In the shoulder and elbow of a robot arm, a knuckle turns between two plates. A reducer carries one side of it; this part carries the other. It has to stand square out of the knuckle's floor, which is 14 mm thick with a 20 mm hole, and also centre the reducer's output, whose 20 mm H7 bore is 3 mm deep and lies directly under that floor. Measured from the floor's outer face, a needle bearing's inner ring (15 mm bore, 20 mm outside, 13 mm wide) sits from 13.5 to 26.5 mm. The outer ring, 28 mm across, starts at 14 mm and must not creep toward the floor. M8 screw heads stand round the part on a 42 mm circle. When the arm stalls, the bearing load reaches 5 kN. Eight a year are needed.

One turned pin does three jobs on one axis. It is 303 stainless, made from bar in two set-ups.

Its tip is 0.03 mm under 20 mm and slides 2 mm into the reducer's bore. Behind it the body grows to 20.05 mm for a press fit through the floor. A 22 mm collar then stops the pin on the floor and sets the inner ring's place. The collar is wider than the 20 mm inner ring, so it also catches the outer ring after 0.5 mm of float, and it clears the M8 heads by 3.5 mm.

The journal is 15.01 mm, so the inner ring is pressed on. With 5 kN at the middle of the bearing, 20 mm off the floor, bending where the pin enters is 100 N m, or about 127 MPa on 20 mm. At the journal's root it is 98 MPa.

CAD program (FreeCAD, mm):

```python
"""Pivot pin."""

import FreeCAD as App
import Part
from FreeCAD import Vector

LEAD_IN = 0.5
PRESS, SMALL_PRESS, SLIP, JOURNAL = 0.05, 0.03, 0.03, 0.01  # on a shaft's diameter: pressed, pressed under 20, slid in, and under a bearing (k5)
PILOT_OUT = 2
PIVOT_BEARING = (15, 28, 7)  # bore, outside and width of the ball bearing at wrist and neck; its seat in the plate is 7 deep, and the needle bearing here uses the same seat
NEEDLE_W = 13  # NA4902 in the same seat at shoulder and elbow: 10.8 kN static, against 5 kN when shoulder pitch stalls
NEEDLE_FLOAT = 0.5
LARGE_KNUCKLE = {"bore": 20, "floor": 14, "gap": 20}


def spin(profile):
    """Revolves points (r, z) about z."""
    points = [Vector(r, 0, z) for r, z in profile]
    face = Part.Face(Part.makePolygon(points + points[:1]))
    return face.revolve(Vector(0, 0, 0), Vector(0, 0, 1), 360)


def pressed(bore):
    return bore + (PRESS if bore >= 20 else SMALL_PRESS)


def pilot_tip(bore, z, way=1):
    """From the axis at z: a tip that slides into a drum's bore, and a taper up to the press fit in a hole of the same size."""
    r, step = (bore - SLIP) / 2, z + way * PILOT_OUT
    return [(0, z), (r - LEAD_IN, z), (r, z + way * LEAD_IN), (r, step), (pressed(bore) / 2, step + way)]


def pin_profile(knuckle, gap):
    """Pressed through a knuckle's floor, whose outer face is z = 0; its tip centres the drum, its far end carries the bearing."""
    bore, shaft, end = knuckle["bore"], (PIVOT_BEARING[0] + JOURNAL) / 2, gap + PIVOT_BEARING[2] - NEEDLE_FLOAT
    r, ring = 11, end - NEEDLE_W
    collar = [(r, 0), (r, ring), (shaft, ring)]
    return [*pilot_tip(bore, -knuckle["floor"] - PILOT_OUT), (pressed(bore) / 2, 0), *collar, (shaft, end - LEAD_IN), (shaft - LEAD_IN, end), (0, end)]


PIVOT_PIN = pin_profile(LARGE_KNUCKLE, LARGE_KNUCKLE["gap"])

result = spin(PIVOT_PIN)
Part.show(result)
```
